Both wings of a 3 m unmanned aircraft slide onto one aluminium joiner tube, 20 mm in diameter, which crosses the body. We need the part that holds this tube in the body.

It passes through two plywood plates, 3 mm thick, with inner faces 38 mm either side of the centre line, and ends inside the root fairings, whose outer faces are 96.8 mm out. A gust puts 140 N into each plate. The joiner is pushed in by hand at assembly, and one M3 screw, 18 mm right of centre and from above, must fix its position and its angle. Rain can reach it. Yearly number: 100.

A plywood edge 3 mm thick is a poor seat for a metal tube that is slid through it, so the joiner gets a continuous bore from fairing to fairing, 193.6 mm long.

I saw it from phenolic laminate tube, 22 mm outside and 20.2 mm inside. The 0.2 mm of play lets the joiner slide in by hand, and the 0.9 mm wall keeps the holes in the plates small. The sleeve is bonded into both plates and fairings. In a plate, 140 N on 22 × 3 mm is about 2 MPa, which the wood carries easily.

The only other work is one 3.1 mm hole through the upper wall, 18 mm from the middle, drilled in a jig. The M3 screw passes it into the joiner's thread, and so sets the joiner along and around its axis.

The part in OpenSCAD (millimetres):

```openscad
// Centre sleeve.

$fn = 96;

ROOT_Y = 97;
JOINER_D = 20;
SLEEVE_D = 22;
JOINER_SCREW_Y = 18;  // locates and clocks the joiner in the fuselage
SLEEVE_L = 2 * (ROOT_Y - 0.2);

// A length of tube along y, about its middle.
module tube(outside, inside, length) {
    rotate([90, 0, 0])
        linear_extrude(height = length, center = true)
            difference() {
                circle(d = outside);
                circle(d = inside);
            }
}

difference() {
    tube(SLEEVE_D, JOINER_D + 0.2, SLEEVE_L);
    translate([0, JOINER_SCREW_Y, 0])
        cylinder(d = 3.1, h = SLEEVE_D);
}
```
